- First segment of a prosthetic finger, from knuckle to middle joint. 80 a year.
- Datum: knuckle axis; z to the fingertip, y to the palm.
- Knuckle block between its cheeks: 11 mm wide, head radius 7.6 mm. The 2 mm knuckle pin is fixed in this segment.
- A 2 mm drive pin, also fixed here, at y −4.0, z −3.6; it turns the finger 85°.
- Middle joint: 2 mm pin at z 47.5, fixed here; the next segment's tongue is 9 mm wide. Its heel stops on this part at z 43.3, behind y −3.2.
- A 3 mm thick link crosses inside, from y 0.5, z 5.3 to y 2.65, z 49.85, and sweeps as the finger bends.
- The knuckle spring's leg, of 0.5 mm wire, runs to the lid on the link's palm side, at x 1.3 to 1.8.
- A spring's hook, 2 mm inside, is held at y −2.6, z 50.1.
- A screwed lid, 12.4 × 27 mm, closes the palm side at y 4.6 from z 10. Two 2 mm tapping screws hold it, at x −4.1, z 14 and x 4.1, z 21.
- Neighbouring fingers: 21 mm pitch.
- Load: 7 N toward the back of the hand at z 88.5.

The open finger rests on its drive pin: 7 N × 88.5 mm / 5.4 mm = 115 N. Two round cheeks, 16 mm across and 3.55 mm thick, share it at 115 / (2 × 2 × 3.55) = 8 MPa, which printed ABS takes. It prints on its back, so the layers run lengthwise and bending doesn't pull them apart.

The segment is a fork at both ends. The knuckle gap is 11.5 mm and the outer gap 9.5 mm, 0.25 mm of play a side. Over the cheeks it is 18.6 mm wide, which fits the 21 mm pitch. All three pins are pressed into reamed 1.98 mm holes.

Between the forks runs a lane 3.8 mm wide, open to the palm, so the link can be laid in and has room to sweep; the lid closes it. A square face behind the middle joint takes the next segment's heel. The spring hooks onto a 1 mm thick fin with a 1.4 mm eye, reachable before the joint is closed.

The model, in CadQuery:

```python
"""Long proximal."""

import math
import cadquery as cq

PIN_TIGHT = 1.98
PILOT = 1.6
LEAD_IN = 0.3
PLAY = 0.25  # between printed faces
BAR_T = 3.3
LONG = 47.5
BLOCK_W = 5.5
BLOCK_R = 7.6
SLOT_W = BAR_T / 2 + PLAY  # half the lane of the link and the knuckle spring's leg
DISC_R, DISC_W = 8, 9.3
KNUCKLE_COLLAR, COLLAR_EDGE = ((1, 3.4), 6.9, 8.9), 2.4  # centre, radius, half width
DRIVE_R, DRIVE_ANGLE = 5.4, 222  # drive pin in the knuckle discs, from +y toward +z
PROXIMAL_W, CHEEK_R, TANG_W = 8.5, 5.8, 4.5
LID_Y, LID_W, LID_FROM, LID_SHORT = 4.6, 6.2, 10, 10.5  # proximal cover
LID_SCREWS = [(-4.1, 14), (4.1, 21)]
HEEL_Z = -4.2
HOOKS = ((-2.6, 2.6), (-1.1, 18))  # return spring's eyes, (y, z) from the middle joint: in this part's fin, and in the next segment
HOOK_EYE, HOOK_BAR = 0.7, 1  # each hook, 2 inside, closes round a bar this square


def polar(r, angle):
    return r * math.cos(math.radians(angle)), r * math.sin(math.radians(angle))


DRIVE = polar(DRIVE_R, DRIVE_ANGLE)


def touch(p, centre, r, side):
    """The point where a line from p touches a circle, on the given side."""
    u, v = p[0] - centre[0], p[1] - centre[1]
    angle = math.atan2(v, u) + side * math.acos(r / math.hypot(u, v))
    return centre[0] + r * math.cos(angle), centre[1] + r * math.sin(angle)


def cross_bore(y, z, half, d):
    """A hole along x with a lead-in chamfer at both ends."""
    r, depth = d / 2, 2 * half
    return (
        cq.Workplane("XY", origin=(-half, y, z))
        .polyline([(0, 0), (0, r + LEAD_IN), (LEAD_IN, r), (depth - LEAD_IN, r), (depth, r + LEAD_IN), (depth, 0)])
        .close()
        .revolve(360, (0, 0), (1, 0))
    )


def section(z, w, back, palm, bx, by, py, px):
    """A level section: a back, two flanks and a palm side, joined by four rounded corners."""
    corners = [
        ((w - bx, back), (w, back), (w, back + by)),
        ((w, palm - py), (w, palm), (w - px, palm)),
        ((px - w, palm), (-w, palm), (-w, palm - py)),
        ((-w, back + by), (-w, back), (bx - w, back)),
    ]
    curves = []
    for k, (p, apex, q) in enumerate(corners):
        handles = [tuple(u + 0.55 * (v - u) for u, v in zip(end, apex)) for end in (p, q)]
        curves += [[corners[k - 1][2], p], [p, *handles, q]]
    return cq.Wire.assembleEdges(
        [cq.Edge.makeBezier([cq.Vector(x, y, z) for x, y in curve]) for curve in curves]
    )


def skin(rows, count):
    """A loft through sections at even steps, on curves that pass through the rows without overshooting them."""
    steps = [math.hypot(b[0] - a[0], max(abs(v - u) for u, v in zip(a[1:4], b[1:4]))) for a, b in zip(rows, rows[1:])]
    rates = [[(v - u) / h for u, v in zip(a, b)] for a, b, h in zip(rows, rows[1:], steps)]
    slopes = [
        rates[0],
        *([2 * p * q / (p + q) if p * q > 0 else 0 for p, q in zip(a, b)] for a, b in zip(rates, rates[1:])),
        rates[-1],
    ]
    sections = []
    for i in range(count):
        s, k = i * sum(steps) / (count - 1), 0
        while k < len(steps) - 1 and s > steps[k]:
            s, k = s - steps[k], k + 1
        t, h = s / steps[k], steps[k]
        sections.append(section(*[
            (1 + 2 * t) * (1 - t) ** 2 * a + t * (1 - t) ** 2 * h * p + t * t * (3 - 2 * t) * b + t * t * (t - 1) * h * q
            for a, b, p, q in zip(rows[k], rows[k + 1], slopes[k], slopes[k + 1])
        ]))
    return cq.Solid.makeLoft(sections)


def proximal_skin(length):
    w = PROXIMAL_W
    rows = [
        (0, w, -6, 7, 4.5, 4.5, 2.4),
        (9, w, -6.2, 9, 6, 5.7, 2.4),
        (length / 2, w, -5.9, 8.7, 7.5, 6.3, 2.4),
        (length - 8, w, -5.5, 7.5, 5.2, 4.6, 2.4),
        (length, w, 0.6 - CHEEK_R, 0.6 + CHEEK_R, 3.7, 3.6, 2.4),
    ]
    for angle, half, r in ((25, w, 3.5), (45, 8.1, 3.3), (62, 7.3, 2.4), (77, 6.2, 1.1)):  # the round end of the cheeks
        y, z = polar(CHEEK_R, angle)
        rows.append((length + z, half, 0.6 - y, 0.6 + y, half - 5, r, min(r, 2.4)))
    return skin([(*row, min(row[4], row[6])) for row in rows], 26)


length = LONG

inner, head, tang = BLOCK_W + PLAY, BLOCK_R + 0.3, TANG_W + PLAY

# the round shoulder by which the hinge bosses run into the segment
collar_yz, collar_r, collar_half = KNUCKLE_COLLAR
collar = (
    cq.Workplane("YZ", origin=(-collar_half, *collar_yz))
    .circle(collar_r)
    .extrude(2 * collar_half)
    .edges("%CIRCLE")
    .fillet(COLLAR_EDGE)
)

knuckle = (
    cq.Workplane("YZ")
    .moveTo(-head, -4)
    .lineTo(12, -4)
    .lineTo(12, head)
    .lineTo(0, head)
    .threePointArc(polar(head, 135), (-head, 0))
    .close()
    .extrude(inner, both=True)
)

# a hinge boss with a rounded outer rim
disc = (
    cq.Workplane("YZ", origin=(inner, 0, 0))
    .circle(DISC_R)
    .extrude(DISC_W - inner)
    .faces("<X")
    .edges()
    .chamfer(0.4)
    .faces(">X")
    .edges()
    .fillet(0.7)
)

tang_slot = (
    cq.Workplane("YZ", origin=(SLOT_W, 0, length))
    .polyline([(-8, HEEL_Z), (-3.2, HEEL_Z), (-1.8, -5.9), (-0.2, -6.3), (2.2, -8.3), (10, -8.3), (10, 8), (-8, 8)])
    .close()
    .extrude(tang - SLOT_W)
)

# the link's lane, which leaves a tongue over the middle joint
lane = (
    cq.Workplane("YZ")
    .polyline([(-5, 0), (12, 0), (12, length + 8), (-8, length + 8), (-8, length - 0.8), (-3.6, length - 0.8), (-3.6, 20), (-5, 9)])
    .close()
    .extrude(SLOT_W, both=True)
)

# fin for the return spring
hook_y, hook_z = HOOKS[0]
fin_r = HOOK_EYE + HOOK_BAR
fin = (
    cq.Workplane("YZ", origin=(-HOOK_BAR / 2, 0, length))
    .moveTo(-5.4, -2)
    .lineTo(-3.6, -2)
    .lineTo(*touch((-3.6, -2), HOOKS[0], fin_r, 1))
    .threePointArc((hook_y, hook_z + fin_r), touch((-5, 2), HOOKS[0], fin_r, -1))
    .lineTo(-5, 2)
    .close()
    .extrude(HOOK_BAR)
)
eye = cq.Workplane("YZ", origin=(-2, hook_y, length + hook_z)).circle(HOOK_EYE).extrude(4)

lid_gap = 0.2
lid = (
    cq.Workplane("XY", origin=(0, LID_Y, LID_FROM - lid_gap))
    .box(2 * (LID_W + lid_gap), 12 - LID_Y, length - LID_SHORT - LID_FROM + 2 * lid_gap, centered=(True, False, False))
    .edges("|Y")
    .fillet(1.5)
)

part = (
    cq.Workplane(obj=proximal_skin(length))
    .union(collar)
    .cut(knuckle)
    .union(disc)
    .union(disc.mirror("YZ"))
    .cut(tang_slot)
    .cut(tang_slot.mirror("YZ"))
    .cut(lane)
    .union(fin)
    .cut(eye)
    .cut(lid)
    .cut(cross_bore(0, 0, DISC_W, PIN_TIGHT))
    .cut(cross_bore(*DRIVE, DISC_W, PIN_TIGHT))
    .cut(cross_bore(0, length, PROXIMAL_W + 0.1, PIN_TIGHT))
)

for x, z in LID_SCREWS:
    r = PILOT / 2
    part = part.cut(
        cq.Workplane("XY", origin=(x, LID_Y, z))
        .polyline([(0, 0), (r + LEAD_IN, 0), (r, -LEAD_IN), (r, -5.5), (0, -5.5)])
        .close()
        .revolve(360, (0, 0), (0, 1))
    )

result = part
```
